- Holds one end of a light return spring inside a fused switch box. Two such springs, one on a cover hasp and one on a sliding interlock bar, need four pegs per box: 1,600 a year.
- Each peg stands square on 2 mm steel sheet. Two stand on fixed walls and two on the moving pieces.
- Spring: 6 mm outside, 0.7 mm wire, hooks 4.6 mm inside. Its axis runs between 3.6 and 9 mm from the sheet, depending on the peg.
- Pull: at most 0.54 N/mm × 15.5 mm = 8.4 N, square to the peg. The hook must not slip off as the pieces move.
- Behind the interlock bar there is only 1.8 mm to the next wall, and the bar slides along it.
- Indoors, up to 40 °C.

One peg has to suit four places, so the farthest spring sets its length. That spring's axis is 9 mm from the sheet and its coil reaches 12 mm, so the 4 mm shank is 12.5 mm long. A 6 mm head beyond it keeps the hook on.

The peg is turned, because 1,600 a year would not repay heading dies. C10C is soft enough for the tail to be peened over without cracking.

The tail is 3 mm, which leaves a 0.5 mm shoulder to seat on the sheet. It is also the weakest section: 8.4 × 9 / 2.65 = 29 MPa, which is low for this steel.

The peened head is 1.2 mm thick. Behind the interlock bar that leaves 0.6 mm to the wall, so the bar slides without scraping.

The model, in build123d:

```python
"""Spring peg."""

from build123d import *

ON_FACE = (Align.CENTER, Align.CENTER, Align.MIN)
PEG = 4
PEG_TAIL = 3
PEG_LEN = 12.5
WALL = 2


def turned(z, *steps):
    """A stepped pin from height z upward, by diameter and length."""
    with BuildPart() as p:
        for d, length in steps:
            with Locations((0, 0, z)):
                Cylinder(d / 2, length, align=ON_FACE)
            z += length
    return p.part


def staked(tail, grip, *steps):
    """A pin that stands on a plate at z = 0, its tail peened over behind the plate."""
    return turned(-grip - 1.2, (tail + 2.5, 1.2), (tail, grip), *steps)


grip = WALL

result = staked(PEG_TAIL, grip, (PEG, PEG_LEN), (6, 1.2))
```
